The plastic disc that clamps a pump diaphragm needs a metal core with a screw on it. The plastic, 34 mm across and 3 mm high, is moulded round the core's head and must hide its top, because bleach and ethanol vapour pass there. It must neither turn on the core nor lift off.

Measured down from the plastic's underside: rubber 1.2 mm thick with a 10.2 mm hole, a support disc 7 mm thick with an M5 thread, a 0.5 mm shim, then a rod with an M5 thread 9.5 mm deep. A bead on the plastic's underside, 26 mm across and 0.2 mm high, squeezes the rubber to 1 mm. The rubber's squeeze must not depend on how hard the screw is tightened. Since the top is covered, the screw has to be turned or held from its lower end.

Load: 158 N of pull, 22 times a second. Yearly need: 2,000.

The core is turned from 303 stainless, which machines cleanly. Bleach vapour would pit it in time, so the plastic has to cover its top.

A 10 mm shoulder, 1.2 mm long, passes through the rubber and comes tight on the support disc. That fixes the gap for the rubber whatever the torque: 1.2 mm, and 1 mm under the bead, which alone does the squeezing. Below it the M5 end reaches 16 mm from the datum, which puts 7.3 mm of it into the rod. A relief 3.9 mm across lets the thread run out before the shoulder; the 158 N makes 158 / 11.9 = 13 MPa there, on top of the preload.

The head is 1.8 mm high, which leaves 1.2 mm of plastic over it. It steps from 21 to 24 mm, so plastic flows under the wider rim and cannot lift. Four 3 mm holes through the head fill too and stop it turning.

The lower end has a 2.5 mm hexagon socket, broached over a drilled hole.

The model, in FreeCAD:

```python
"""Disc screw. The clamping disc's core; its shoulder is drawn tight on the support disc."""

import math

import FreeCAD as App
import Part
from FreeCAD import Vector

RUBBER = 1.2
STUD_L, STUD_SHOULDER, STUD_KEY, STUD_HOLES = 16, 5, 2.5, [(7.5, 0), (0, 7.5), (-7.5, 0), (0, -7.5)]


def turned(*profile):
    """A solid of revolution through corners (r, z)."""
    points = [Vector(r, 0, z) for r, z in profile]
    face = Part.Face(Part.makePolygon(points + points[:1]))
    return face.revolve(Vector(0, 0, 0), Vector(0, 0, 1), 360)


STUD_HEAD = [(STUD_SHOULDER, -RUBBER), (STUD_SHOULDER, 0), (10.5, 0), (10.5, 0.8), (12, 0.8), (12, 1.8)]
STUD_RELIEF = (1.95, 1.5)  # radius, width

neck, width = STUD_RELIEF
screw = turned((0, 5.75 - STUD_L), (STUD_KEY / 2, 5 - STUD_L), (STUD_KEY / 2, -STUD_L), (2, -STUD_L), (2.5, 0.5 - STUD_L), (2.5, -RUBBER - width), (neck, -RUBBER - width), (neck, -RUBBER), *STUD_HEAD, (0, STUD_HEAD[-1][1]))

key_radius = (STUD_KEY / 2 + 0.02) / math.cos(math.radians(30))  # to a corner
corners = [
    Vector(key_radius * math.cos(math.radians(a)), key_radius * math.sin(math.radians(a)), -STUD_L)
    for a in range(0, 360, 60)
]
key = Part.Face(Part.makePolygon(corners + corners[:1])).extrude(Vector(0, 0, STUD_KEY))
screw = screw.cut(key)

for x, y in STUD_HOLES:
    screw = screw.cut(Part.makeCylinder(1.5, STUD_HEAD[-1][1] + 2, Vector(x, y, -1)))

result = screw.removeSplitter()
Part.show(result)
```
